Between a servo motor's housing and its power receptacle there has to be a small dry space for the leads. Heights are from the housing's flat pad, which is 42.1 x 43 mm with M3 threads on a 31.75 mm square. Inside that square an earth terminal stands 4.7 mm high and three 2.6 mm leads come out. The receptacle has a 41.3 mm square flange on the same screw pattern; its 30 mm rear shell and crimped contacts hang 10 mm below the flange, and its metal shell must be earthed to the pad through this part. A 1 mm rubber gasket lies at each end and wants about a fifth of squeeze. The flange may sit up to 35 mm above the pad. Coolant jets strike from any side, and 20,000 are used yearly.

The part is an open square tube, 42 mm across and 23 mm high, die-cast in A380 with 3 mm walls and draft for the die. With both joints closed, the flange stands 24.6 mm above the pad. The contacts then end 14.6 mm above it, which leaves room for the earth terminal and the folded leads.

Corner bosses carry 3.4 mm through holes, so the same four screws clamp receptacle, box and pad. Round each hole, at both ends, a 5 mm collar stands 0.8 mm proud. The collars stop the 1 mm gaskets at a fifth of squeeze and meet the neighbours metal on metal.

That contact is also the earth path, so the eight collars are cast 0.5 mm high of size, faced, and masked when the rest is painted. No separate earth strap is needed.

The model, in FreeCAD:

```python
"""Connector box. Its eight collars are faced and left bare: the screws clamp receptacle, box and earthed pad together, metal on metal.
z = 0 is the tube's lower end, 0.8 above the pad, and z runs toward the receptacle."""

import math
import FreeCAD as App
import Part
from FreeCAD import Vector

GASKET_GAP = 0.8
STOP_D = 5
CLEAR = {3: 3.4, 4: 4.5, 8: 9}
POWER = dict(side=41.3, thick=4.5, holes=31.75, thread=34.9, height=24, rear=30)  # size 22, 1 3/8-18 UNEF
SHELL_M = 3
BOX_W, BOX_H, BOX_CORNER, BOX_WALL, BOX_BOSS = 42, 23, 3.5, 3, 4.2
UP = Vector(0, 0, 1)


def turn(point, degrees):
    return App.Rotation(UP, degrees).multVec(point)


def around(point, count, start=0):
    return [turn(point, start + 360 * k / count) for k in range(count)]


def square(side, z=0):
    return around(Vector(side / 2, side / 2, z), 4)


def arc_points(x, y, z, radius, start, end):
    """Start, middle and end of an arc about (x, y, z)."""
    angles = [math.radians(a) for a in (start, (start + end) / 2, end)]
    return [Vector(x + radius * math.cos(a), y + radius * math.sin(a), z) for a in angles]


def outline(corner):
    """Closed wire from the arcs of the +x +y corner, repeated on all four corners."""
    edges = []
    for k in range(4):
        for arc in corner:
            edges.append(Part.Arc(*[turn(p, 90 * k) for p in arc]).toShape())
        edges.append(Part.makeLine(turn(corner[-1][2], 90 * k), turn(corner[0][0], 90 * (k + 1))))
    return Part.Wire(edges)


def box_outline(z, side, radius):
    c = side / 2 - radius
    return outline([arc_points(c, c, z, radius, 0, 90)])


def box_opening(z, boss, side, radius):
    """Square opening that leaves the screw bosses, its corners rounded where boss meets wall."""
    h = POWER["holes"] / 2
    c = side / 2 - radius
    d = h - math.sqrt((boss + radius) ** 2 - (c - h) ** 2)
    a = math.degrees(math.atan2(h - d, h - c))
    return outline([
        arc_points(c, d, z, radius, 0, a),
        arc_points(h, h, z, boss, a - 180, -90 - a),
        arc_points(d, c, z, radius, 90 - a, 90),
    ])


def gasket_stop(point, direction):
    top = STOP_D / 2 - GASKET_GAP * math.tan(math.radians(3))
    return Part.makeCone(STOP_D / 2, top, GASKET_GAP, point, direction)


def box_casting():
    draft = BOX_H * math.tan(math.radians(1))
    casting = Part.makeLoft([
        box_outline(0, BOX_W, BOX_CORNER),
        box_outline(BOX_H, BOX_W - 2 * draft, BOX_CORNER - draft),
    ], True, True)

    draft = BOX_H * math.tan(math.radians(2))
    boss, side = BOX_BOSS - 0.4, BOX_W - 2 * BOX_WALL
    opening = Part.makeLoft([
        box_opening(0, boss, side, 1.5),
        box_opening(BOX_H, boss + draft, side - 2 * draft, 1.5 - draft),
    ], True, True)

    stops = [gasket_stop(p, UP) for p in square(POWER["holes"], BOX_H)]
    stops += [gasket_stop(p, -UP) for p in square(POWER["holes"])]
    return casting.cut(opening).multiFuse(stops).removeSplitter()


box = box_casting()
for p in square(POWER["holes"], -GASKET_GAP - 1):
    box = box.cut(Part.makeCylinder(CLEAR[SHELL_M] / 2, BOX_H + 2 * GASKET_GAP + 2, p))

result = box
Part.show(result)
```
